This tray carries the vehicle's two batteries and is pulled out by hand onto a trolley. Each battery is 561 × 283 × 125 mm and 51 kg; they lie one behind the other, long side across.

Datum: middle of the tray's front face, at its underside. The tray runs on two rows of rollers at x = ±240, with 8 mm free below it, between guides 578 mm apart. The guides stand 17 mm above its underside, and their feet reach 29 mm in under each edge, 1 mm below it. A door plate screws to the front with M4 at x = ±270, 19 and 113 mm up. Behind the door, latch boxes take the first 48 mm; their 10 mm bolts drop through the floor at x = ±200, 34 mm back. A connector sits on the back wall, centred at x = 250, 95 mm up, with M4 screws 42 mm below its centre and 36 mm apart. Two straps, one over the middle of each battery, screw to the sides 193 and 476 mm back, 108 mm up. Foam pads 5 mm thick should be squeezed to about 3.5. Thirty a year.

Two batteries one behind the other, 3.5 mm of squeezed foam all round and the latch boxes set the inside. With 4 mm walls the tray is 576 mm wide, 1 mm clear of each guide, and 625 mm long.

It is one piece of S235 sheet, laser cut and bent. The batteries weigh 1,000 N between roller rows 480 mm apart. The floor alone, 573 mm of 4 mm sheet, sees 60 N m, or 39 MPa, and sags about 2 mm of the 8 available between the rows. Its edges, outside the rollers, rise as the middle sags, away from the guides' feet.

The sides and back stand 125 mm high. Walls stop 8 mm short of the corners, so the bends don't meet and nothing needs welding. At the front, the sides turn in as 30 mm lips that take the door's screws, and the space between them stays open for the latch boxes.

The back wall has a notch 60 mm wide for the connector. The latch bolts get 12 mm holes, and all M4 threads are cut straight into the sheet.

The model, in FreeCAD:

```python
"""Cassette tray, drawn where it sits in the vehicle: the brief's datum lies at y = -541.5, z = 70. y runs toward the back wall, z up."""

import math

import FreeCAD as App
import Part
from FreeCAD import Vector

BATTERY = (561, 283, 125)  # 12 V 158 Ah front-terminal block, lying flat
TRAY_T = 4
TRAY_Z = 70
TRAY_H = 125
TRAY_FRONT = -541.5
BATTERY_GAP = 3.5
DOOR_SCREWS = [(x, z) for x in (-270, 270) for z in (89, 183)]
POCKET_X = 200
POCKET_DEPTH = 48
BATTERY_Y = [TRAY_FRONT + POCKET_DEPTH + BATTERY_GAP + BATTERY[1] * k for k in (0.5, 1.5)]
TRAY_X, TRAY_BACK = BATTERY[0] / 2 + BATTERY_GAP + TRAY_T, BATTERY_Y[1] + BATTERY[1] / 2 + BATTERY_GAP + TRAY_T
LATCH_OUT = 10
LATCH_Y = TRAY_FRONT + POCKET_DEPTH - TRAY_T - LATCH_OUT
STRAP_SCREW_Z = 178
PLUG_AT = (250, 165)
PLUG_EARS = [(-18, -42), (18, -42)]

XY = App.Rotation()
XZ = App.Rotation(Vector(1, 0, 0), 90)  # normal -y
YZ = App.Rotation(Vector(1, 1, 1), 120)  # normal +x


def holes(d, depth, places):
    """Holes that go in from each point along its direction."""
    return [Part.makeCylinder(d / 2, depth, point, direction) for point, direction in places]


def folded(plane, path, t, r, start, end):
    """Sheet of thickness t on the left of a path with square left turns, with inside bend radius r, from start to end along the plane's normal."""
    near = [Vector(u, v, start) for u, v in path]
    left = [Vector(a.y - b.y, b.x - a.x, 0).normalize() for a, b in zip(near, near[1:])]
    far = [p + (m + n) * (t / (1 + m.dot(n))) for p, m, n in zip(near, left[:1] + left, left + left[-1:])]
    points = near + far[::-1]
    bends = len(path) - 2
    radii = [0] + [r + t] * bends + [0, 0] + [r] * bends + [0]

    edges = []
    last = points[-1]
    for before, p, after, radius in zip(points[-1:] + points[:-1], points, points[1:] + points[:1], radii):
        u, v = (before - p).normalize(), (after - p).normalize()
        edges.append(Part.LineSegment(last, p + u * radius).toShape())
        last = p + v * radius
        if radius:
            middle = p + (u + v) * (radius * (1 - math.sqrt(0.5)))
            edges.append(Part.Arc(p + u * radius, middle, last).toShape())

    sheet = Part.Face(Part.Wire(edges)).extrude(Vector(0, 0, end - start))
    sheet.Placement = App.Placement(Vector(0, 0, 0), plane)
    return sheet


def make_cassette_tray():
    x, top, bend = TRAY_X, TRAY_Z + TRAY_H, 2 * TRAY_T
    tray = folded(XZ, [(-x, top), (-x, TRAY_Z), (x, TRAY_Z), (x, top)], TRAY_T, TRAY_T, bend - TRAY_BACK, -TRAY_FRONT - bend)
    tray = tray.multiFuse([
        folded(YZ, [(0, TRAY_Z), (TRAY_BACK, TRAY_Z), (TRAY_BACK, top)], TRAY_T, TRAY_T, bend - x, x - bend),
        folded(XY, [(-x, -400), (-x, TRAY_FRONT), (30 - x, TRAY_FRONT)], TRAY_T, TRAY_T, TRAY_Z + bend + 2, top),
        folded(XY, [(x - 30, TRAY_FRONT), (x, TRAY_FRONT), (x, -400)], TRAY_T, TRAY_T, TRAY_Z + bend + 2, top),
    ]).removeSplitter()

    cuts = [Part.makeBox(60, 20, top - PLUG_AT[1] + 15, Vector(PLUG_AT[0] - 30, TRAY_BACK - 10, PLUG_AT[1] - 15))]
    cuts += holes(12, TRAY_T, [(Vector(u, LATCH_Y, TRAY_Z), Vector(0, 0, 1)) for u in (-POCKET_X, POCKET_X)])
    cuts += holes(4, TRAY_T, [(Vector(u, TRAY_FRONT, z), Vector(0, 1, 0)) for u, z in DOOR_SCREWS])
    cuts += holes(4, TRAY_T, [(Vector(s * x, y, STRAP_SCREW_Z), Vector(-s, 0, 0)) for s in (-1, 1) for y in BATTERY_Y])
    cuts += holes(4, TRAY_T, [(Vector(PLUG_AT[0] + u, TRAY_BACK, PLUG_AT[1] + v), Vector(0, -1, 0)) for u, v in PLUG_EARS])
    return tray.cut(cuts).removeSplitter()


result = make_cassette_tray()
Part.show(result)
```
